Behind an instrument's cast front, this wall ties front, base, shelf and door together. x is from the middle, y from the cabinet's front face, z from the bench; "/" separates positions in mm.
- Base: top at z 45, M4 screws at x 0/±180, y 32.
- Cast front: six M4 bosses end at y 14, x ±196, z 90/400/860.
- Door guides rest at y 16: M4, x ±117, z 265/365/465. So does the door's air cylinder: M3, (x -8, z 520) and (x 8, z 640).
- Shelf: top z 690, M4 at x ±150, z 675. Electronics above it need air from the front.
- Openings: doorway x ±101, z 258 to 352; pod x 149 to 189, z 470 to 628.
- The pod's screws, heads 7.6 mm, must come out backwards at x 141/197, z 444/543.
- A stop switch takes 30 N at x 169, z 491.
- Room: x ±242, y 12 to 49, z to 905.
- 200 yearly.

This is a large wall with many openings and little load, so it is laser-cut from 2 mm steel and bent, all with one radius. The corners stay open.

The switch pushes between base and shelf, 645 mm apart. Taken midway, where the wall bends most, a flat sheet 478 mm wide would give by more than 2 mm. Two side flanges, 25 mm deep, have 2 x 25³ / 12 = 2,600 mm⁴ each. The switch sits to one side, so the nearer flange takes 30 x (169 + 239) / 478 = 25.6 N, and by itself gives by only 25.6 x 645³ / (48 x 210,000 x 2,600) = 0.26 mm. A third flange, 28 mm deep, is the foot on the base.

Guides, cylinder and shelf are screwed on from behind, and nobody can hold a nut on the other side. The wall therefore has holes for pressed-in nuts, which stand only 2 mm proud in front.

The doorway is 1 mm larger all round than the one it must leave free. Holes of 10 mm let the pod's screw heads out. Ten slots of 8 x 110 mm admit air above the shelf.

The model, in build123d:

```python
"""Front bulkhead."""

from functools import cache
from build123d import *

X, Y, Z = Vector(1, 0, 0), Vector(0, 1, 0), Vector(0, 0, 1)
CUT = Mode.SUBTRACT
LOOSE = {3: 4.2, 4: 5.5}  # where bent sheets or castings meet
CLINCH = {3: (4.2, 6.3, 1.5), 4: (5.4, 7.9, 2)}  # self-clinching nuts: hole, body, height


def pm(half, middle=0):
    return middle - half, middle + half


def grid(us, vs):
    return [(u, v) for u in us for v in vs]


HEIGHT = 915
BACK, COVER_X, COVER_T, FRAME_T, BEND_R = 716, 266.5, 1.5, 2, 2
FOOT_H = 20
BASE_T = 25
FLOOR = FOOT_H + BASE_T
FRONT_Y, REAR_Y, SHELF_Z = 16, 596, 690  # inner faces of the bulkheads, top of the shelf
DOORWAY_HALF, DOORWAY_Z = 101, (258, 352)
POD_X = 169
SURROUND_SCREWS = grid(pm(196), (90, 400, 860))
POD_SCREWS = grid(pm(28, POD_X), (444, 543))
POD_WINDOW = pm(20, POD_X), (470, 628)
FOOT_SCREWS = grid((-180, 0, 180), (FRONT_Y + 16, REAR_Y - 16))
SHELF_SCREWS = grid(pm(150), [SHELF_Z - 15])
BRACKET_X, BRACKET_Y = 247, 125
SIDE_SCREWS = [(BRACKET_Y, FLOOR + 20), (BRACKET_Y, SHELF_Z - 15), *grid([REAR_Y - 16], (FLOOR + 20, SHELF_Z - 15))]
TOP_SCREWS = grid(pm(250), (80, 380, 680))
REAR_COVER_SCREWS = grid(pm(250), (70, 215))
BEAM_Y = 278
SUMP_DEPTH = 5
HANGING_TIES = [(-100, BEAM_Y)]
HOSE_TIES = grid([60], (440, 150))
LOAD_Y = -29
JAW_T = 8
JAW_OPEN = 5
ROD_L = 50
PORTAL_Y = (28, LOAD_Y + JAW_OPEN + JAW_T + ROD_L)
DOOR_GUIDE_X, DOOR_GUIDE_Z, CYLINDER_SCREWS = 117, (265, 365, 465), [(-8, 520), (8, 640)]
MAGNET_X = 84
MAGNET_Z = 387
BOTTLE_X = -140
CADDY_SCREWS = grid(pm(54, BOTTLE_X), [130])
VACUUM_X = 213
FAN_AT = (0, 835)
FAN_SCREWS = grid(pm(52.5, FAN_AT[0]), pm(52.5, FAN_AT[1]))


def on(point, way=Z, across=None):
    return Location(Plane(point, x_dir=across or (Y if way.X else X), z_dir=way))


def up(points, z):
    return [on((x, y, z)) for x, y in points]


def front(points, y):
    return [on((x, y, z), -Y) for x, z in points]


def rear(points, y):
    return [on((x, y, z), Y) for x, z in points]


def beside(points, x, side=1):
    return [on((side * x, y, z), X * side) for y, z in points]


def within(frame, spots):
    return [frame * spot for spot in spots]


def behind(spots, grip):
    return [spot * on((0, 0, -grip), -Z) for spot in spots]


UNITS = {"Power supply": (115, 215, 50, on((-175, 440, SHELF_Z))),
         "Computer": (130, 100, 50, on((0, 540, SHELF_Z))),
         "RF unit": (110, 170, 60, on((175, 440, SHELF_Z))),
         "HV module": (50, 30, 20, on((-170, REAR_Y, 282), -Y)),
         "Air valves": (80, 50, 36, on((-20, REAR_Y, 620), -Y)),
         "Vacuum valve": (36, 40, 28, on((VACUUM_X, REAR_Y + FRAME_T, 520), Y)),
         "Water trap": (50, 30, 50, on((VACUUM_X, REAR_Y + FRAME_T, 150), Y)),
         "Pump": (56, 56, 80, on((110, REAR_Y + FRAME_T, 100), Y)),
         "Leak sensor": (20, 20, 12, on((-70, 300, FLOOR - SUMP_DEPTH))),
         "Door switch": (20, 14, 10, on((MAGNET_X, PORTAL_Y[1], MAGNET_Z), Y)),
         "Plate sensor": (20, 20, 24, on((39, PORTAL_Y[1], MAGNET_Z), Y))}
REAR_UNITS = ("HV module", "Air valves", "Vacuum valve", "Water trap", "Pump")


def flange_holes(unit):
    wide, long = UNITS[unit][:2]
    return grid(pm(wide / 2 + 6), pm(long / 2 - 15) if long > 90 else [0])


def unit_screws(*units, z=2):
    return [spot for unit in units for spot in within(UNITS[unit][3], up(flange_holes(unit), z))]


def box(xs, ys, zs, mode=Mode.ADD):
    with Locations((min(xs), min(ys), min(zs))):
        Box(*(abs(b - a) for a, b in (xs, ys, zs)), align=Align.MIN, mode=mode)


def rect(us, vs, r=0, mode=Mode.ADD):
    with Locations((sum(us) / 2, sum(vs) / 2)):
        size = abs(us[1] - us[0]), abs(vs[1] - vs[0])
        RectangleRounded(*size, r, mode=mode) if r else Rectangle(*size, mode=mode)


def upright(y):
    """A sketch plane in x and z; it is extruded toward the front."""
    return Plane.XZ.offset(-y)


def slab(plane, us, vs, r, thick, mode=Mode.ADD, taper=0):
    with BuildSketch(plane) as outline:
        rect(us, vs, r)
    extrude(outline.sketch, thick, taper=taper, mode=mode)


def holes(spots, d, depth=None):
    with Locations(*spots):
        Hole(d / 2, depth)


def pan(plane, us, vs, t, *flanges):
    """Sheet on the plane. A flange is (way in the plane, place of its outer face, height); corners stay open."""
    with BuildPart() as p:
        box(us, vs, (0, t))
        for way, face, high in flanges:
            edge = max(way.dot(Vector(u, v)) for u, v in grid(us, vs))
            span = vs if way.X else us
            middle = (Y if way.X else X) * (sum(span) / 2)
            face *= way.X + way.Y
            with BuildSketch(Plane(middle, x_dir=way, z_dir=way.cross(Z))) as section:
                Polygon((edge, 0), (face, 0), (face, high), (face - t, high), (face - t, t), (edge, t), align=None)
                fillet(section.vertices().sort_by_distance((face, 0, 0))[0], BEND_R + t)
                fillet(section.vertices().sort_by_distance((face - t, t, 0))[0], BEND_R)
            extrude(amount=(span[1] - span[0]) / 2, both=True)
    add(plane * p.part)


FRONT_PLANE = Plane((0, FRONT_Y - FRAME_T, 0), x_dir=-X, z_dir=Y)
INSIDE_X = COVER_X - COVER_T


def side_nuts(points):
    return [spot for side in pm(1) for spot in behind(beside(points, INSIDE_X, side), FRAME_T)]


COVER_NUTS = behind(up(TOP_SCREWS, HEIGHT) + rear(REAR_COVER_SCREWS, BACK), 2 * COVER_T)
CLINCHED = {"Front bulkhead": {4: front(SHELF_SCREWS + grid(pm(DOOR_GUIDE_X), DOOR_GUIDE_Z), FRONT_Y - FRAME_T),
                               3: front(CYLINDER_SCREWS, FRONT_Y - FRAME_T)},
            "Rear bulkhead": {4: rear(SHELF_SCREWS + FAN_SCREWS, REAR_Y + FRAME_T) + front(CADDY_SCREWS, REAR_Y) + side_nuts(SIDE_SCREWS[2:])
                              + behind(unit_screws(*REAR_UNITS), 2 + FRAME_T)},
            "Shelf": {4: behind(unit_screws("Power supply", "Computer", "RF unit"), 2 + FRAME_T) + side_nuts(SIDE_SCREWS[1:2])
                      + up(HANGING_TIES + HOSE_TIES, SHELF_Z)},
            "Cover bracket": {4: behind(beside([(0, SIDE_SCREWS[0][1] - FLOOR)], INSIDE_X - BRACKET_X), FRAME_T)},
            "Left cover": {3: [spot for spot in COVER_NUTS if spot.position.X < 0]},
            "Right cover": {3: [spot for spot in COVER_NUTS if spot.position.X > 0]}}


def clinch_holes(piece):
    for d, spots in CLINCHED[piece].items():
        holes(spots, CLINCH[d][0], 3)


@cache
def make_front_bulkhead():
    with BuildPart() as p:
        pan(FRONT_PLANE, pm(232), (FLOOR + 7, 900), FRAME_T, (X, 239, 25), (-X, -239, 25), (-Y, FLOOR, 28))
        slab(upright(FRONT_Y), pm(DOORWAY_HALF + 1), (DOORWAY_Z[0] - 1, DOORWAY_Z[1] + 1), 8, FRAME_T, CUT)
        slab(upright(FRONT_Y), *POD_WINDOW, 8, FRAME_T, CUT)
        for x in (*range(-180, -110, 15), *range(120, 190, 15)):
            slab(upright(FRONT_Y), pm(4, x), (730, 840), 3, FRAME_T, CUT)
        holes(rear(SURROUND_SCREWS, FRONT_Y) + up(FOOT_SCREWS, FLOOR), LOOSE[4], 3)
        holes(rear(POD_SCREWS, FRONT_Y), 10, 3)  # the pod's screws come out through these
        clinch_holes("Front bulkhead")
    return p.part


result = make_front_bulkhead()
```
